Sixteen of these in each quadcopter, 3,200 a year, hold the upper rail of a propeller guard 30 mm above its lower plate. Both neighbours are flat sheets, 1.6 mm thick and 7 mm wide at this spot, with 2.7 mm holes for M2.5 × 6 button screws. In a wall bump the rail is pushed sideways with up to 58 N, and at worst one post takes all of it. The posts stand at the aircraft's outermost edge, so their mass counts in every turn.

At 3,200 a year, a plain round spacer off bar stock is the natural choice: turned 6061-T6, 30 mm long and 5 mm in diameter. That diameter fits within the 7 mm strips.

If one post takes the whole bump as a cantilever, 58 N × 30.8 mm = 1.8 N·m. At the threaded end, with a 2.5 mm bore, the section modulus is 11.5 mm³, so the stress is about 155 MPa. The alloy yields near 275.

The 2.05 mm tap drill runs right through, which saves weight where the bending hardly notices it. Each end is tapped 8 mm deep; a 6 mm screw enters by 4.4 mm after the sheet. Both ends are alike, so the post can't be fitted the wrong way up. A 0.2 mm chamfer takes off the sharp edge.

CAD program (CadQuery, mm):

```python
"""Guard post."""

import cadquery as cq

POST_D = 5
POST_TAP_DEPTH = 8
COARSE_PITCH = {2.5: 0.45, 3: 0.5}  # ISO 261
GUARD_POST_H = 30
length = GUARD_POST_H
thread = 2.5
depth = POST_TAP_DEPTH

result = (
    cq.Workplane("XY")
    .circle(POST_D / 2)
    .extrude(length)
    .edges("%CIRCLE")
    .chamfer(0.2)
    .faces(">Z")
    .workplane()
    .hole(thread - COARSE_PITCH[thread])
    .faces("<Z")
    .workplane()
    .hole(thread, depth)
    .faces(">Z")
    .workplane()
    .hole(thread, depth)
)
```
